- Keeps a 1.15 kg battery on the floor of a small robot, also when the robot tips over.
- Datum: the pack's centre, on the floor.
- Pack: 70 mm along x, 140 mm along y, 72 mm high, soft-skinned.
- A 5 mm foam pad goes on top and should be squeezed by about 30 %.
- Floor: 4.5 mm holes at x ±49, y ±13. Screws come from underneath, where a spanner can't hold anything inside.
- Power connector on top of the pack at x −24, y −50, 8 × 16 mm; it must stay free to unplug.
- Knocks of 5 g in any direction, so about 56 N.
- Dry inside. One per robot, 200 a year.

The pack can slide two ways and lift, so one piece has to stop all three. I use a cross of 2 mm 5052, laser-cut and folded.

The main band is 44 mm wide and passes over the pack like a hat, 71 mm wide inside, which leaves 0.5 mm a side. Its inside height is 75.5 mm: 72 mm of pack and 3.5 mm of foam, so the pad is squeezed by 1.5 mm and takes up swelling and rattle. A second band, 30 mm wide, runs along the pack and folds down 20 mm at each end to stop it sliding lengthways. Its edge lies at x −15, 5 mm clear of the connector.

The pack's skin is soft, and straight from the laser both bands have sharp edges that can rub on it at every knock. A burr could cut through and short the cells, so I have the flat blank tumbled until all edges have a radius of at least 0.3 mm. That would also round the rims of the nuts' holes, where a press nut needs the metal to clinch, so these holes are cut at 4 mm and drilled to 5.4 mm after tumbling.

Each foot is 21 mm long and has two 5.4 mm holes for M4 press nuts, since the screws come blind from below. The holes' centres lie 7.5 mm from the foot's end. An M4 press nut needs 6.9 mm, or the edge bulges, and a 20 mm foot would leave only 6.5 mm. Four M4 screws share 56 N with ease.

The model, in FreeCAD:

```python
"""Battery strap. A hat over the battery, with a tab down each of its ends"""

import math

import FreeCAD as App
import Part
from FreeCAD import Vector

SHEET = 2  # all edges tumbled to a radius of at least 0.3
PRESS_NUT = {2.5: (4.2, 6.3, 1.5), 3: (4.2, 6.3, 1.5), 4: (5.4, 7.9, 2)}  # hole, body and height of a self-clinching nut
BATTERY_SIZE = (70, 140, 72)
PAD_T, PAD_SQUEEZE = 5, 1.5
STRAP_WIDE, STRAP_FOOT, STRAP_HIGH = 44, 21, BATTERY_SIZE[2] + PAD_T - PAD_SQUEEZE
STRAP_SCREWS = [(s * (BATTERY_SIZE[0] / 2 + 14), t * 13) for s in (-1, 1) for t in (-1, 1)]


def outline(*corners):
    """A polygon. A corner's third number rounds it."""
    points = [Vector(px, py, 0) for px, py, radius in corners]
    edges, starts, ends = [], [], []
    for i, point in enumerate(points):
        radius = corners[i][2]
        if not radius:
            starts.append(point)
            ends.append(point)
            continue
        back = (points[i - 1] - point).normalize()
        ahead = (points[(i + 1) % len(points)] - point).normalize()
        half = back.getAngle(ahead) / 2
        reach = radius / math.tan(half)
        starts.append(point + back * reach)
        ends.append(point + ahead * reach)
    for i, point in enumerate(points):
        radius = corners[i][2]
        if radius:
            inward = (starts[i] + ends[i]) * 0.5 - point
            half = (starts[i] - point).getAngle(inward)
            middle = point + inward.normalize() * (radius / math.sin(half) - radius)
            edges.append(Part.Arc(starts[i], middle, ends[i]).toShape())
        edges.append(Part.LineSegment(ends[i], starts[(i + 1) % len(points)]).toShape())
    return Part.Face(Part.Wire(edges))


def folded(*path, t=SHEET):
    """The section of a sheet, bent to a radius of its thickness. The metal lies to the left of the path."""
    points = [Vector(px, py, 0) for px, py in path]
    ways = [(b - a).normalize() for a, b in zip(points, points[1:])]
    near, far = [], []
    for point, before, after in zip(points, ways[:1] + ways, ways + ways[-1:]):
        left = Vector(0, 0, 1).cross(before + after) * (t / (1 + before.dot(after)))
        turn = round(before.cross(after).z, 6)
        radii = (2 * t, t) if turn > 0 else (t, 2 * t) if turn < 0 else (0, 0)
        near.append((point.x, point.y, radii[0]))
        far.append((point.x + left.x, point.y + left.y, radii[1]))
    return outline(*near, *far[::-1])


x, y, high = BATTERY_SIZE[0] / 2 + 0.5, BATTERY_SIZE[1] / 2 + 0.5, STRAP_HIGH

hat = folded((-x - STRAP_FOOT, 0), (-x, 0), (-x, high), (x, high), (x, 0), (x + STRAP_FOOT, 0))
hat.Placement = App.Placement(Vector(0, STRAP_WIDE / 2, 0), App.Rotation(Vector(1, 0, 0), 90))
strap = hat.extrude(Vector(0, -STRAP_WIDE, 0))

tabs = folded((-y, high - 20), (-y, high), (y, high), (y, high - 20))
tabs.Placement = App.Placement(Vector(-15, 0, 0), App.Rotation(Vector(1, 1, 1), 120))  # x to y, y to z
strap = strap.fuse(tabs.extrude(Vector(30, 0, 0))).removeSplitter()

# cut at 4 and drilled to size after tumbling, so that the nuts clinch
holes = [Part.makeCylinder(PRESS_NUT[4][0] / 2, SHEET, Vector(sx, sy, 0)) for sx, sy in STRAP_SCREWS]
strap = strap.cut(holes)

result = strap
Part.show(result)
```
